Please design the earth connection for a transformer core. A protective lead with a 6.3 x 0.8 push-on receptacle (IEC 61210) goes onto it from above, and the tab must connect that lead permanently to the core.

The core's top is a flat surface made of steel sheet edges, 150 mm wide and 91 mm deep. From the middle of its front edge, the blade stands upright 63.5 mm to the left, facing front, with its front face 1 mm behind the edge. A label begins 44 mm left of the middle. The tip may stand up to 12 mm above the core.

The receptacle is pulled off with up to 80 N. The tab is fitted before the core is dipped in resin and baked. It sits in dry cabinet air and must not rust. 10,000 a year.

An upright blade on a flat surface makes an L. It is stamped from 0.8 mm DC01, the standard's blade thickness, then bent and zinc plated. The blade is 6.3 mm wide and 8 mm long, with a 1.65 mm detent hole and bevelled tip. Its section is 5 mm².

The base is 8 mm wide and 9 mm long. Three embossed projections, 0.3 mm high, concentrate the current for resistance welding to the sheet edges.

Their positions matter. Pulling on the blade tries to peel the base up at the bend. One projection sits 3.35 mm behind the front face, so the lever is about 2.35 mm and 80 N gives 80 x 2.35 / 0.85 = 220 MPa, which half-hard strip takes. With only the rear pair, at 5.8 mm, the stress would double and the tab would bend open.

The tip stands 10.8 mm above the core, projections included.

Resin on the blade would insulate it from the receptacle. A heat-proof cap therefore covers the blade during the dip and the bake, and comes off before the lead goes on.

The model, in OpenSCAD:

```openscad
// Earth tab. A weld tab on three projections; the one next to the bend takes the pull of the receptacle.
// Origin: middle of the blade's front face, level with the base's underside; x runs right, y to the rear, z up.
// On the core that is 63.5 mm left of the middle, 1 mm behind the front edge and DIMPLE_H above the top.

$fn = 96;
eps = 0.01;

BLADE_W = 6.3;
BLADE_L = 8;
BLADE_TIP = 0.9;
BEVEL = 10;
DETENT = 1.65;
DETENT_AT = 4.5;
STRIP_T = 0.8;
STRIP_R = 0.8;
EARTH_W = 8;
EARTH_L = 9;
EARTH_H = 10.5;
DIMPLE_D = 1.2;
DIMPLE_H = 0.3;
DIMPLES = [[1.8, 5.8], [-1.8, 5.8], [0, 3.35]];

// A symmetric outline from its right half.
function both_sides(half) =
    concat(half, [for (i = [len(half) - 1 : -1 : 0]) [-half[i].x, half[i].y]]);

// Everything on the inner side of a bend's face, with its corner rounded.
module inside_bend(inset, radius) {
    translate([inset, inset])
        hull() {
            translate([radius, radius]) circle(radius);
            translate([radius, 0]) square([EARTH_L, EARTH_H]);
            translate([0, radius]) square([EARTH_L, EARTH_H]);
        }
}

// The section of the bent strip.
module bent() {
    intersection() {
        square([EARTH_L, EARTH_H]);
        difference() {
            inside_bend(0, STRIP_R + STRIP_T);
            inside_bend(STRIP_T, STRIP_R);
        }
    }
}

// The tab seen from the front: its base and the push-on blade.
module outline() {
    polygon(both_sides([
        [EARTH_W / 2, -eps],
        [EARTH_W / 2, EARTH_H - BLADE_L],
        [BLADE_W / 2, EARTH_H - BLADE_L],
        [BLADE_W / 2, EARTH_H - BLADE_TIP],
        [BLADE_W / 2 - BLADE_TIP, EARTH_H]
    ]));
}

// What is coined off both faces of a blade's tip, seen from its edge.
module bevels(u, tip) {
    half = STRIP_T / 2;
    depth = BLADE_TIP * tan(BEVEL);
    translate([u, 0])
        polygon(both_sides([
            [half - depth, tip],
            [half, tip - BLADE_TIP],
            [half + eps, tip - BLADE_TIP],
            [half + eps, tip + 1]
        ]));
}

// A projection hanging below z = 0.
module dimple() {
    translate([0, 0, -DIMPLE_H])
        cylinder(h = DIMPLE_H + eps, r1 = DIMPLE_D / 2, r2 = DIMPLE_D / 2 + DIMPLE_H + eps);
}

module tab() {
    difference() {
        intersection() {
            rotate([90, 0, 90])
                linear_extrude(EARTH_W + 2 * eps, center = true)
                    difference() {
                        bent();
                        bevels(STRIP_T / 2, EARTH_H);
                    }
            rotate([90, 0, 0])
                linear_extrude(2 * (EARTH_L + eps), center = true)
                    outline();
        }
        translate([0, STRIP_T / 2, EARTH_H - DETENT_AT])
            rotate([90, 0, 0])
                cylinder(h = STRIP_T + 2 * eps, d = DETENT, center = true);
        for (at = DIMPLES)
            translate([at.x, at.y, STRIP_T]) dimple();
    }
    for (at = DIMPLES)
        translate(at) dimple();
}

tab();
```
